Above a bottle shelf, a thin plate with round holes keeps the bottles from toppling. Four rods, 1,200 a year, hold its underside 74 mm over the shelf's top face. The shelf is 2 mm thick with 6.6 mm holes, and under each hole stands a post with an M6 thread 16 mm deep; shelf and post must be held together here too. An M4 screw reaches 6.5 mm down through the plate. With its play in the plate, the nearest bottle can come within 6.8 mm of a rod's axis. A 50 N sideways knock on the plate is shared by the four, and spilt solvent stands on the shelf.

One piece can do both jobs: a rod with its own stud screws through the shelf into the post, and its shoulder clamps the shelf. No separate screw head is left in the spilt solvent. Sealant on the thread alone wouldn't close the hole: the thread starts only below the shelf, so solvent could creep under the shoulder, past the undercut and out between shelf and post. An unbroken ring of solvent-proof sealant therefore goes under the shoulder too, before the rod is screwed down.

I turn it from 12 mm 303 stainless, which clears the nearest bottle by at least 0.8 mm. The M6 stud is 12 mm long. Its first 2 mm are undercut to 4.5 mm, as deep as the shelf is thick, so the thread runs out cleanly and the shoulder seats flat.

The undercut is the weakest section. A quarter of the knock, 12.5 N at 74 mm, gives 0.93 N m, or about 100 MPa, which this steel takes. An M4 thread 9 mm deep in the top holds the plate.

The part in build123d (millimetres):

```python
"""Shelf rod."""

from build123d import *

PITCH = {2: 0.4, 3: 0.5, 4: 0.7, 5: 0.8, 6: 1, 8: 1.25, 10: 1, 12: 1}  # M10 and M12 are fine threads
PLATE = 2
DOWN = (0, 0, -1)
FRONT = (1, 0, 0)
RIGHT = (0, 1, 0)
ROD_D = 12
SHELF_Z = 598
BOTTLE_PLATE_Z = 674
LOW = (Align.CENTER, Align.CENTER, Align.MIN)


def aim(point, way, x=None):
    """A place at the point with its z along the way."""
    return Location(Plane(origin=point, x_dir=x or (RIGHT if abs(way[0]) > 0.9 else FRONT), z_dir=way))


def boss(points, way, d, length, mode=Mode.ADD):
    with Locations(*[aim(p, way) for p in points]):
        Cylinder(d / 2, length, align=LOW, mode=mode)


def drill(points, way, d, depth):
    boss(points, way, d, depth, Mode.SUBTRACT)


def tap(points, way, size, depth):
    """A blind thread, with the core hole two pitches deeper."""
    drill(points, way, size, depth)
    drill(points, way, size - PITCH[size], depth + 2 * PITCH[size])


def turned(points):
    """A profile of (radius, z), revolved about z."""
    revolve(Face(Wire.make_polygon([(r, 0, z) for r, z in points])), Axis.Z)


ROD_L, ROD_STUD = BOTTLE_PLATE_Z - SHELF_Z - PLATE, 12

r = ROD_D / 2
with BuildPart() as rod:
    turned([(0, -ROD_STUD), (2.3, -ROD_STUD), (3, 0.7 - ROD_STUD), (3, -2), (2.25, -2), (2.25, 0), (r - 0.5, 0), (r, 0.5), (r, ROD_L - 0.5), (r - 0.5, ROD_L), (0, ROD_L)])
    tap([(0, 0, ROD_L)], DOWN, 4, 9)

result = rod.part
```
